A 12 V motor drives a small dosing pump through one gear pair, and this is the driving wheel. The motor's shaft is 2.3 mm in diameter and ends 11.5 mm from the motor's face. The mating gear is moulded in acetal: 19 teeth, module 0.5, 20° pressure angle, no profile shift, on a centre distance of 7.7 mm, with its teeth 6.7 to 10.7 mm from the motor's face. The gear should turn at about 3000 rpm when the motor does 5200. Torque is 4.5 N mm running and about 16 N mm in a stall. The wheel goes in with the motor, through an opening 7.2 mm wide. The space is damp and can reach about 100 °C for some minutes. Yearly need: 60,000.

Eleven teeth give 5200 × 11/19 = 3010 rpm. Unshifted, they would sit at 7.5 mm centres and be undercut. A profile shift of 0.3 takes up 0.15 of the 0.2 mm left to the 7.7 mm distance, and removes most of the undercut. The tips are then 6.8 mm across, which passes the opening, and clear the gear's roots by 0.17 mm.

Brass runs well against acetal and keeps its grip on a hot shaft. The blank is turned from bar, reamed and hobbed on its bore. It has no hub, so the hob runs out freely at both ends.

The 2.28 mm bore is a 0.02 mm press fit, with 1.1 mm of metal left under the tooth roots. At 5 mm the face overlaps the gear's 4 mm on both sides, which allows for the gear's end play.

CAD program (CadQuery, mm):

```python
"""Pinion. Its near face, z = 0 here, sits 6.5 mm from the motor's face, so its far face is flush with the shaft's end."""

from math import acos, cos, pi, radians, sin, tan
import cadquery as cq

MODULE, BACKLASH = 0.5, 0.08
PINION_TEETH, PINION_SHIFT, PINION_W, PINION_BORE = 11, 0.3, 5, 2.28  # pressed on the motor's shaft
teeth = PINION_TEETH
shift = PINION_SHIFT
width = PINION_W
bore = PINION_BORE

alpha, pitch = radians(20), MODULE * teeth / 2
base, root, tip = pitch * cos(alpha), pitch + MODULE * (shift - 1.25), pitch + MODULE * (shift + 1)
half = (MODULE * (pi / 2 + 2 * shift * tan(alpha)) - BACKLASH) / (2 * pitch) + tan(alpha) - alpha


def flank(r, side, turn):
    roll = acos(min(base / r, 1))
    angle = turn + side * (half - tan(roll) + roll)
    return r * cos(angle), r * sin(angle)


radii = [max(base, root) + (tip - max(base, root)) * k / 4 for k in range(5)]

wheel = cq.Workplane("XY").moveTo(*flank(root, -1, 0))
for k in range(teeth):
    turn = 2 * pi * k / teeth
    gap = turn + pi / teeth
    up = [flank(r, -1, turn) for r in radii]
    down = [flank(r, 1, turn) for r in reversed(radii)]
    wheel = (
        wheel.lineTo(*up[0])
        .spline(up[1:], includeCurrent=True)
        .lineTo(*down[0])
        .spline(down[1:], includeCurrent=True)
        .lineTo(*flank(root, 1, turn))
        .threePointArc((root * cos(gap), root * sin(gap)), flank(root, -1, turn + 2 * pi / teeth))
    )
wheel = wheel.close().moveTo(0, 0).circle(bore / 2).extrude(width)

result = wheel
```
